The stack of contact trays in our limit switch needs a lid at the bottom, which also guides the wires. Zero is the shaft's axis and the face that meets the last tray.

- Tray: 48 x 46 mm, narrowed to 39 in y where x is within ±11.6, open toward you, with live parts inside. Hollow spigots, 5.4 wide and 1.2 high, stand at y ±16. Two 2.9 mm tie screws pass up through them and pull the stack together.
- Cam: its 10.4 mm hub turns and reaches 0.9 past the tray into your part.
- Springs: four, 4 mm outside, lie 4.1 above you at y ±6.2. Their outer ends, at x ±22.3, must not sag.
- Wires: eight cores, 2.1 thick, rise from the floor near x ±30 and y ±11 to ±18, two to each corner. Keep them off the box's rim when the top is lowered.

The box is 69.5 wide inside here. The floor's bosses are 5.5 below your face. 250 V; 12,000 a year.

The lid covers live parts and takes the pull of the tie screws, so it is moulded in flame-retardant glass-filled nylon, 2.5 mm thick. A spine 14 mm wide thickens it to 3 mm along the line between the screws, where their pull bends it. Beside the spine, the plate clears the floor's bosses by 3 mm.

It follows the tray's outline, and arms reach out to x ±34.2, just inside the box. They carry four eyes, 7.6 x 7 mm, centred at x ±28.9 and y ±14.5. Each takes two cores and holds them away from the rim. The eyes are chamfered on both faces so that they do not cut the insulation.

On the tray's side, sockets 5.6 mm wide take the spigots. A pocket 10.7 mm across and 1.2 mm deep lets the cam's hub turn with 0.3 mm beneath it. Four ribs 1.9 mm high end 0.2 mm under the springs and hold them in line.

CAD program (CadQuery, mm):

```python
"""End plate, drawn upside down: the tray lies toward -z and the box's floor toward +z."""

import cadquery as cq

RIB = 1.5
PLAY = 0.1
LEAD_IN = 0.3
CLEAR_D = 3.3
BOSS_SINK = 1.2  # a boss or spigot enters the next piece so far and clocks it
PEG_D = 5.4  # the tray's hollow spigots round the tie screws
DECK_L, DECK_W, DECK_WAIST, DECK_R = 48, 46, 39, 2
TIE_PITCH = 32
PLATE_T, SPINE_W, SPINE_H, PLATE_POCKET = 2.5, 14, 0.5, 1.2  # end plate
EYE_X, EYE_Y, EYE_L, EYE_W = 28.9, 14.5, 7.6, 7  # its four eyes carry the cores and keep them off the box's rim
CAM_BEARING_D = 10.7
STRIP_T = 1.2
STRIP_BEND_R = 1.5
LEG_X = 10.8
TIP_Y = 6.2
SADDLE_X, SADDLE_L, SADDLE_H = 20.5, 3, 1.9  # ribs under the outer end of each contact spring keep it in line
SOCKET_D = PEG_D + 2 * PLAY
BEND_END_X = LEG_X + STRIP_T + STRIP_BEND_R


def deck():
    bay = BEND_END_X - 4 * PLAY - RIB
    return (
        cq.Workplane("XY")
        .rect(DECK_L, DECK_W)
        .extrude(PLATE_T)
        .edges("|Z")
        .fillet(DECK_R)
        .cut(
            cq.Workplane("XY")
            .pushPoints([(0, -DECK_W), (0, DECK_W)])
            .rect(2 * bay, 2 * DECK_W - DECK_WAIST)
            .extrude(PLATE_T)
        )
    )


eye_bars = (
    cq.Workplane("XY")
    .pushPoints([(0, -EYE_Y), (0, EYE_Y)])
    .rect(2 * (EYE_X + RIB) + EYE_L, EYE_W + 2 * RIB)
    .extrude(PLATE_T)
    .edges("|Z")
    .fillet(DECK_R + RIB)
)
eyes = (
    cq.Workplane("XY")
    .rarray(2 * EYE_X, 2 * EYE_Y, 2, 2)
    .rect(EYE_L, EYE_W)
    .extrude(PLATE_T)
    .edges("|Z")
    .fillet(DECK_R)
)
plate = deck().union(eye_bars).cut(eyes)
eye_rims = [wire for face in plate.faces("|Z").vals() for wire in face.innerWires()]
plate = plate.newObject(eye_rims).edges().chamfer(LEAD_IN)

spine = (
    cq.Workplane("XY", origin=(0, 0, PLATE_T))
    .rect(SPINE_W, DECK_WAIST)
    .extrude(SPINE_H)
    .edges("|Z")
    .fillet(DECK_R)
)
plate = (
    plate.union(spine)
    .faces("<Z")
    .workplane(origin=(0, 0, 0))
    .hole(CAM_BEARING_D, PLATE_POCKET)
    .pushPoints([(0, -TIE_PITCH / 2), (0, TIE_PITCH / 2)])
    .cboreHole(CLEAR_D, SOCKET_D, BOSS_SINK + PLAY)
)
# the full circles on the underside are the rims of the bearing and the sockets
plate = plate.faces("<Z").edges("%CIRCLE").filter(lambda e: e.IsClosed()).chamfer(LEAD_IN)

saddles = (
    cq.Workplane("XY")
    .rarray(2 * SADDLE_X, 2 * TIP_Y, 2, 2)
    .rect(SADDLE_L, RIB)
    .extrude(-SADDLE_H)
    .faces("<Z")
    .edges()
    .chamfer(LEAD_IN)
)

result = plate.union(saddles)
```
